Two belts of a printing carriage are driven by one cross shaft, a steel tube of 42 mm with a 3 mm wall. This part is the tube's driven end. From the tube's end outward, a bearing ring of 20 mm bore covers 11 to 38 mm, the pulley of the motor's belt 56 to 92 mm, a carriage pulley 183 to 219 mm, and a last bearing ring 229 to 256 mm. A wall stands at 258 mm. Both pulleys have 20 mm bores with 6 mm keyways. Their set screws, at 62 and 213 mm, bear on the keys. The motor's belt pulls up to 3,000 N, with its middle at 80 mm. One per machine makes 30 a year.

The stub must be welded to the tube and still carry bearings, so I choose S355, which welds better than a harder shaft steel. A plug of 35.9 mm enters the tube for 30 mm and centres it. A collar as wide as the tube, 6 mm long, gives the seam equal edges.

From there the journal is 24.98 mm to a step at 155 mm, and 19.98 mm to its end at 256 mm, turned on a centre. It only gets thinner outward, so bearing, pulley, pulley and bearing slide on in turn from the free end.

The worst bending is under the motor's pulley. Between ring middles 218 mm apart, 3,000 N makes 124 N m. With the keyway the section has about 1,250 mm³, so the stress is 99 MPa against a yield of 335 MPa. But the shaft turns under this pull, so the bending reverses and fatigue decides. Turned S355 lasts at about 180 MPa, and beside a milled keyway at about half, 90 MPa, reckoned on the full section. There a journal of 20 mm would have 158 MPa and fail, so I make it 25 mm up to the step, which brings the stress down to 81 MPa. Beyond the step it is 20 mm, since it passes the beam's lid at 170 to 173 mm in a slot only 24 mm wide. At the step the thinner journal has 67 N m and 85 MPa, where a 1 mm radius leaves it about 110 MPa. Two closed keyways for 32 mm keys lie on the same side, under the set screws: one 8 mm wide at 58 to 90 mm, and one 6 mm wide at 185 to 217 mm.

The first bearing and the motor's pulley must suit the thicker journal. I ask the drive's designer for 25 mm bores in both, and for an 8 mm keyway in the pulley. The plate that holds this bearing stands at 40 to 50 mm, and its slot of 26 mm would leave the journal only 0.5 mm a side. I ask for 30 mm there, and for screw holes that fit the larger bearing.

CAD program (OpenSCAD, mm):

```openscad
// Long stub.

$fn = 96;

KEYS = [[20, 6, 3.5], [25, 8, 4]];  // DIN 6885: shaft, width, depth in the shaft
KEY_L = 32;
LEAD_IN = 0.5;
LENGTH = 2675;
JOINT_X = 1085;
PRINT_X = (JOINT_X + LENGTH) / 2;
LEG_W = 80;
POST_X = PRINT_X - JOINT_X - LEG_W / 2;
HUB = 12;
DRIVE_D = 20;
SMALL_BELT = 20;
PULLEY_RIM = 4;  // a pulley is so much wider than its belt
BEAM_W = 104;
BEAM_WALL = 16;
BEAM_BACK = BEAM_WALL - BEAM_W / 2;
STROKE_BELT_X = 27;
HOUSING_L = 130;
DRIVE_BELT_X = -90;
CROSS_D = 42;
CROSS_WALL = 3;
PLUG_L = 30;
STUB_COLLAR = 6;
THICK_D = 25;  // the journal is thicker under the motor's pulley, where the bending reverses
THICK_END = 155;
STEP_R = 1;
SHAFT_HALF = POST_X - BEAM_BACK - 2;
CROSS_END = POST_X - BEAM_W / 2 - HOUSING_L - 40;

// Pulleys along the stub, from the tube's end
DRIVE_PULLEY_Z = POST_X - BEAM_W / 2 + DRIVE_BELT_X - CROSS_END;
STROKE_PULLEY_Z = POST_X - STROKE_BELT_X - CROSS_END;

// The middle of a pulley's key.
function key_in(belt) = (belt + PULLEY_RIM) / 2 + HUB - 2 - KEY_L / 2;

// A keyway DIN 6885 A, on the +x side of a shaft along z.
module parallel_key(d, length) {
    key = [for (k = KEYS) if (k[0] == d) k][0];
    width = key[1];
    depth = key[2];
    translate([d / 2 - depth, 0, 0])
        rotate([0, 90, 0])
            linear_extrude(width)
                hull()
                    for (side = [-1, 1])
                        translate([side * (length - width) / 2, 0])
                            circle(d = width);
}

// A journal with a plug that is welded into the cross shaft; z = 0 at the tube's end.
module journal(length) {
    plug_r = (CROSS_D - 2 * CROSS_WALL - 0.1) / 2;
    thick_r = (THICK_D - 0.02) / 2;
    drive_r = (DRIVE_D - 0.02) / 2;
    rotate_extrude()
        polygon(concat(
            [
                [0, -PLUG_L],
                [plug_r - LEAD_IN, -PLUG_L],
                [plug_r, LEAD_IN - PLUG_L],
                [plug_r, 0],
                [CROSS_D / 2, 0],
                [CROSS_D / 2, STUB_COLLAR],
                [thick_r, STUB_COLLAR],
                [thick_r, THICK_END - LEAD_IN],
                [thick_r - LEAD_IN, THICK_END]
            ],
            [for (i = [0 : 24])
                let (a = 270 - i * 90 / 24)
                [drive_r + STEP_R + STEP_R * cos(a), THICK_END + STEP_R + STEP_R * sin(a)]],
            [
                [drive_r, length - LEAD_IN],
                [drive_r - LEAD_IN, length],
                [0, length]
            ]
        ));
}

module long_stub() {
    difference() {
        journal(SHAFT_HALF - CROSS_END);
        // the motor's pulley has its hub towards the tube
        translate([0, 0, DRIVE_PULLEY_Z - key_in(SMALL_BELT)])
            parallel_key(THICK_D, KEY_L);
        translate([0, 0, STROKE_PULLEY_Z + key_in(SMALL_BELT)])
            parallel_key(DRIVE_D, KEY_L);
    }
}

long_stub();
```
